- Closes the open inner side of a humanoid's left upper arm, so that no finger gets into the hollow link.
- Datum: the arm's long axis and the link's flat open face; places are (down from the shoulder drive's face, back).
- Link: open from 9 to 200 mm down, and 60 mm wide at the top. Its front edge is cut back to 24 mm ahead of the axis from 150 mm down. The hollow is 17.5 mm deep; from 150 mm down it reaches from 17 mm ahead of the axis to 19 mm behind it.
- The elbow drive, 58 mm round about (218, -18), sits in the link's lower end and stands 26.5 mm out of the open face. The cover's raised shell therefore spans 9 to 184 mm down.
- Fixing points in the link: M3 threads 9 mm deep at (45, -23), (45, 22), (135, -19.5), (135, 20.5).
- A loose cable loop hangs past, nowhere nearer than 35 mm to the open face.
- It carries no load but knocks; visitors see it.
- 50 a year.

This is a lid with a shape to match, not a structure. I print it in PA12 with a 2 mm wall and paint it. It carries on the link's rounded section and stands 29 mm out at most, well short of the cable loop, which slides over a smooth face.

The shell is 174.4 mm long, 0.3 mm short of its span at each end, so a painted cover still drops in below the link's top and its shell stays 5 mm clear of the elbow drive. The lower front corner is cut away along the link's own edge. That alone would leave the shell open for about 20 mm there, enough for a fingertip, so a 2.5 mm lip closes it from the skin to the open face. An open lower end would let a finger in too, as behind the elbow drive 16 mm of the hollow lies past the shell. So a 2 mm wall runs across that end, from the skin to the open face, and at the wall's foot a flat 2 mm tongue lies on that face over the bare hollow. The tongue runs to 202 mm down, from 20 mm ahead of the axis to 20 mm behind it, and is cut out 1 mm clear of the elbow drive. Its end rests on the last 2 mm, below the hollow, and makes the whole cover 192.7 mm long.

Four posts of 8 mm reach from the skin to the link's face, so the screws clamp solid nylon and don't pull the shell in. Each M3 x 10 button screw bears on 3 mm of nylon, which leaves 7 mm in the thread. Its head sits at the bottom of a 6.2 mm hole, out of the cable's way.

CAD program (CadQuery, mm):

```python
"""Left upper arm cover."""

import math
import cadquery as cq

UPPER_ARM = 218
CLEAR = {2: 2.4, 2.5: 2.9, 3: 3.4, 4: 4.5, 5: 5.5, 6: 6.6}
DOWN = cq.Plane((0, 0, 0), (0, 0, -1), (1, 0, 0))  # rows: down, front to back, inner to outer
COVER_GRIP = 3
ARM_SPLIT = 0
ARM_TOP = 9
UPPER_ARM_ROWS = [(-4, -31, 29, -29, 29, 2.5, 0), (25, -31, 29, -29, 29, 2.6, 0), (90, -27, 27, -27, 27, 3, 0), (150, -24, 25, -26, 26, 3.5, 0),
                  (185, -36, 24, -27, 28, 5, 0), (215, -56, 24, -27, 30, 6, 0), (252, -56, 24, -27, 30, 6, 0)]
UPPER_ARM_SCREWS = [(45, -23), (45, 22), (135, -19.5), (135, 20.5)]
SPANS = 20


def section(x, y0, y1, z0, z1, n, mid):
    """The outline across X at x: y0 to y1 wide at height mid, z0 to z1 high. n: 2 an ellipse, 3 full, 6 nearly square."""
    y, half, edges = (y0 + y1) / 2, (y1 - y0) / 2, []
    for high in (z1 - mid, z0 - mid):
        turns = [k * math.pi / 400 for k in range(401)]
        rise = [abs(math.sin(t)) ** (2 / n) if 0 < k < 400 else 0 for k, t in enumerate(turns)]
        fine = [cq.Vector(x, y + half * math.copysign(abs(math.cos(t)) ** (2 / n), math.cos(t)), mid + high * r) for t, r in zip(turns, rise)]
        run = [0]
        for a, b in zip(fine, fine[1:]):
            run.append(run[-1] + (b - a).Length)
        points, i = [fine[0]], 0
        for k in range(1, SPANS):
            s = run[-1] * k / SPANS
            while run[i + 1] <= s:
                i += 1
            points.append(fine[i] + (fine[i + 1] - fine[i]) * ((s - run[i]) / (run[i + 1] - run[i])))
        points.append(fine[-1])
        ways = [cq.Vector(0, 0, math.copysign(run[-1] / SPANS, way * high)) for way in (1, -1)]
        edges.append(cq.Edge.makeSpline(points, tangents=ways, parameters=list(range(SPANS + 1)), scale=False))
    return cq.Wire.assembleEdges(edges)


def even(rows, step):
    """Rows at even steps, on curves that pass through the given ones and never overshoot them."""
    steps = [math.hypot(b[0] - a[0], max(abs(v - u) for u, v in zip(a[1:5], b[1:5]))) for a, b in zip(rows, rows[1:])]
    rates = [[(v - u) / h for u, v in zip(a, b)] for a, b, h in zip(rows, rows[1:], steps)]
    slopes = [rates[0], *([2 * p * q / (p + q) if p * q > 0 else 0 for p, q in zip(a, b)] for a, b in zip(rates, rates[1:])), rates[-1]]
    out, count = [], max(round(sum(steps) / step), 20)
    for i in range(count):
        s, k = i * sum(steps) / (count - 1), 0
        while k < len(steps) - 1 and s > steps[k]:
            s, k = s - steps[k], k + 1
        t, h = s / steps[k], steps[k]
        out.append([(1 + 2 * t) * (1 - t) ** 2 * a + t * (1 - t) ** 2 * h * p + t * t * (3 - 2 * t) * b + t * t * (t - 1) * h * q
                    for a, b, p, q in zip(rows[k], rows[k + 1], slopes[k], slopes[k + 1])])
    return out


def body(rows, wall=0.0, step=6):
    """A smooth solid along the X of DOWN, through rows (x, y0, y1, z0, z1, n, mid). With wall: the room inside it, which runs
    past the open ends."""
    if wall:
        near = [(rows[max(k - 1, 0)], rows[min(k + 1, len(rows) - 1)]) for k in range(len(rows))]
        rows = [(r[0], *(r[i] + wall * math.hypot(1, (b[i] - a[i]) / (b[0] - a[0])) * (1 if i % 2 else -1) for i in range(1, 5)), *r[5:])
                for r, (a, b) in zip(rows, near)]
        first, *rest, last = rows
        rows = [(first[0] - 1, *first[1:]), *rest, (last[0] + 1, *last[1:])]
    return cq.Workplane(obj=cq.Solid.makeLoft([section(*r).moved(DOWN.location) for r in even(rows, step)]))


def prism(points, z0, z1):
    return cq.Workplane(DOWN).workplane(offset=z0).polyline(points).close().extrude(z1 - z0)


def rounds(points, d, z0, z1):
    """Cylinders from z0 to z1 over the plane."""
    return cq.Workplane(DOWN).workplane(offset=z0).pushPoints(points).circle(d / 2).extrude(z1 - z0)


UPPER_COVER = (ARM_TOP, UPPER_ARM - 34)
# Kept solid against fingers: a lip along the cut front corner, and a wall across the lower end
UPPER_COVER_CLOSED = [(150, -80), (150, -21.5), (UPPER_COVER[1] - 2.3, -21.5), (UPPER_COVER[1] - 2.3, 80), (300, 80), (300, -80)]
UPPER_COVER_TONGUE = [(182, -20), (202, -20), (202, 20), (182, 20)]  # over the hollow that lies bare beside the elbow drive
ELBOW_AT, ELBOW_DRIVE = (UPPER_ARM, -18), 58  # down, back; the drive's diameter


def arm_cover(rows, span, screws, closed):
    """The printed inner side of an arm link. closed: an outline within which it isn't hollowed."""
    room = body(rows, 2).cut(rounds(screws, 8, ARM_SPLIT, -40)).cut(prism(closed, -40, 40))
    inner_side = prism([(span[0] + 0.3, -80), (span[1] - 0.3, -80), (span[1] - 0.3, 80), (span[0] + 0.3, 80)], ARM_SPLIT, -40)
    return (
        body(rows)
        .cut(room)
        .intersect(inner_side)
        .cut(rounds(screws, CLEAR[3], ARM_SPLIT, ARM_SPLIT - COVER_GRIP))
        .cut(rounds(screws, 6.2, ARM_SPLIT - COVER_GRIP, -40))
    )


def make_left_upper_arm_cover():
    tongue = prism(UPPER_COVER_TONGUE, ARM_SPLIT, -2).cut(rounds([ELBOW_AT], ELBOW_DRIVE + 2, ARM_SPLIT + 1, -3))
    return (
        arm_cover(UPPER_ARM_ROWS, UPPER_COVER, UPPER_ARM_SCREWS, UPPER_COVER_CLOSED)
        .cut(prism([(150, -70), (150, -24), (UPPER_ARM, -24), (UPPER_ARM, -70)], -40, 40))
        .union(tongue)
    )


result = make_left_upper_arm_cover()
```
